Two of these hold the ball slides of a kiosk's keyboard drawer, one on each side, so 400 are needed a year. Each stands on the head's 1.5 mm steel floor, directly behind the 1.5 mm nose panel. Taking the floor's top face and the nose's rear face as datum, the slide is 45 mm high, its centre line is 30.5 mm up, and two M4 screws hold it 72 and 216 mm back. Its mounting face must lie 240.3 mm from the kiosk's middle before coating, because the slide tolerates only 12.7 to 13.5 mm of side room. The outer cheek is 33 mm beyond that face, and a sloping deck passes about 90 mm above the floor at the rear end. The open drawer puts 93 N on each slide, 175 mm ahead of the front screw. Indoor use.

The side room decides this part, so its position comes from laser-cut slots and not from a welder's clamp. Two tenons, 16 mm long and 248 apart, drop through slots in the floor and set the web's place. They are as deep as the floor is thick and are plug welded there.

The load lifts the rear screw with 93 × 175 / 144 = 113 N and presses the front one down with 206 N. A channel of 1.5 mm DC01, 288 mm long and 78 high with 31 mm flanges, stands up to that. The flanges stop about 2 mm short of the cheek, so the cheek's weld distortion doesn't reach the slide.

The lower flange ends 4 mm before each tenon, because a bend there would stop the tenon lying in the web's plane. Two 5.4 mm holes take M4 clinch nuts from the far side, which leaves the mounting face flat. The channel is laser cut, folded and coated with the head.

CAD program (CadQuery, mm):

```python
"""Slide carrier.

z = 0 is the floor's top face, y = 0 the slide's mounting face and x = 0 mid-length, 144 mm behind the nose's rear face.
SLIDE_Z counts from the floor's underside; NOSE_X, CARRIER_X and OUTER_SCREWS count from the front of the kiosk's pedestal.
"""

import cadquery as cq

SHEET = 1.5
RELIEF = 2 * SHEET + 1
CLINCH_HOLE = {3: 4.2, 4: 5.4, 6: 8.7}
NOSE_X = -67
SLIDE_Z = 32
CARRIER_L, CARRIER_H, CARRIER_FLANGE, CARRIER_PITCH = 288, 78, 31, 144
TENON_L, TENON_PITCH = 16, 248  # stand in slots of the head's floor, which set the slides' spacing
CARRIER_X = NOSE_X + SHEET + CARRIER_L / 2
OUTER_SCREWS = (CARRIER_X - CARRIER_PITCH / 2, CARRIER_X + CARRIER_PITCH / 2)

inside = (
    cq.Workplane("XY", origin=(0, SHEET, SHEET))
    .box(CARRIER_L, CARRIER_FLANGE - SHEET, CARRIER_H - 2 * SHEET, centered=(True, False, False))
    .edges("|X and <Y")
    .fillet(SHEET)
)
channel = (
    cq.Workplane("XY")
    .box(CARRIER_L, CARRIER_FLANGE, CARRIER_H, centered=(True, False, False))
    .edges("|X and <Y")
    .fillet(2 * SHEET)
    .cut(inside)
)

# the foot ends short of the tenons
foot_ends = (
    cq.Workplane("XY")
    .rarray(CARRIER_L, 1, 2, 1)
    .box(CARRIER_L - TENON_PITCH + TENON_L + 2 * RELIEF, 2 * CARRIER_FLANGE, 2 * RELIEF)
)
tenons = (
    cq.Workplane("XY", origin=(0, SHEET / 2, -SHEET))
    .rarray(TENON_PITCH, 1, 2, 1)
    .box(TENON_L, SHEET, SHEET + RELIEF, centered=(True, True, False))
)
holes = (
    cq.Workplane("XZ")
    .pushPoints([(x - CARRIER_X, SLIDE_Z - SHEET) for x in OUTER_SCREWS])
    .circle(CLINCH_HOLE[4] / 2)
    .extrude(-SHEET)
)

result = channel.cut(foot_ends).union(tenons).cut(holes)
```
